In a spring-applied motor brake, this plate is pushed against a friction disc by springs and pulled back by a magnet. Datum: the magnet's pole face and the shaft axis; angles from +x, with 90° at the top.

- Poles: inner ring 8.6 to 16 mm across, outer ring 25.2 to 33.85 mm
- Six springs, 2.5 mm across, at 0°, 60° and so on, on a 29.7 mm circle; 49 N together
- Three fixed spacers, 3.6 mm across, at 30°, 150° and 270° on the same circle; they must stop the plate turning
- Friction disc: 25.5 mm across; friction puts about 0.147 N m on the plate
- Travel 0.15 mm, without tilting or sticking
- Shaft: 8 mm at most, turning at up to 6,000 rpm
- Two 0.9 mm coil leads pass 14.5 mm above the axis, 1.2 mm apart
- Housing bore: 35 mm
- Quantity: 20,000 a year

The plate carries the magnet's flux from one pole to the other, so its thickness follows from the inner pole. That pole has 143 mm² of face. At its 16 mm edge, a plate 2.8 mm thick offers π × 16 × 2.8 = 141 mm², nearly the same, so the plate does not choke the flux.

DC01 is a soft low-carbon steel that magnetises well and blanks cleanly. Both faces are then ground, because a 0.15 mm travel leaves little room for bow, and nickel plated against rust.

The outline is 33.8 mm across, to cover the outer pole and clear the housing by 0.6 mm all round. Three open notches, 3.8 mm wide, slide on the spacers with 0.1 mm a side. Each spacer takes 0.147 / (3 × 0.01485) = 3.3 N when the brake holds. A fourth notch, 5.4 mm wide, passes the leads. The 9.6 mm bore clears the shaft by 0.8 mm all round.

The part in build123d (millimetres):

```python
"""Brake armature."""

from math import cos, radians, sin
from build123d import *

BRAKE_D = 34
LEAD_SLOT_W, LEAD_SLOT_Y = 4.4, 13.4
POLE_CIRCLE = 29.7
SPACER_ANGLES = (30, 150, 270)
ARMATURE_T = 2.8
ARMATURE_BORE = 9.6
PLATE_D = 33.8
PLATE_CORNER_R = 1.2
SPACER_D = 3.6
GUIDE_PLAY = 0.2
UP = (Align.CENTER, Align.CENTER, Align.MIN)


def polar(radius, angle):
    return radius * cos(radians(angle)), radius * sin(radians(angle))


def plate_outline(guides=()):
    """A brake plate with a notch for the leads, and notches that slide on the spacers."""
    with BuildSketch() as shape:
        Circle(PLATE_D / 2)
        with Locations((0, LEAD_SLOT_Y)):
            RectangleRounded(LEAD_SLOT_W + 1, BRAKE_D, 1.5, align=(Align.CENTER, Align.MIN), mode=Mode.SUBTRACT)
        for angle in guides:
            with Locations(Location(polar(POLE_CIRCLE / 2 + SPACER_D - GUIDE_PLAY, angle), angle)):
                SlotCenterToCenter(2 * SPACER_D, SPACER_D + GUIDE_PLAY, mode=Mode.SUBTRACT)
        fillet([v for v in shape.vertices() if Vector(v).length > PLATE_D / 2 - 0.01 and abs(v.Y) > 0.01], PLATE_CORNER_R)
    return shape.sketch


with BuildPart() as armature:
    extrude(plate_outline(SPACER_ANGLES), ARMATURE_T)
    Cylinder(ARMATURE_BORE / 2, ARMATURE_T, align=UP, mode=Mode.SUBTRACT)

result = armature.part
```
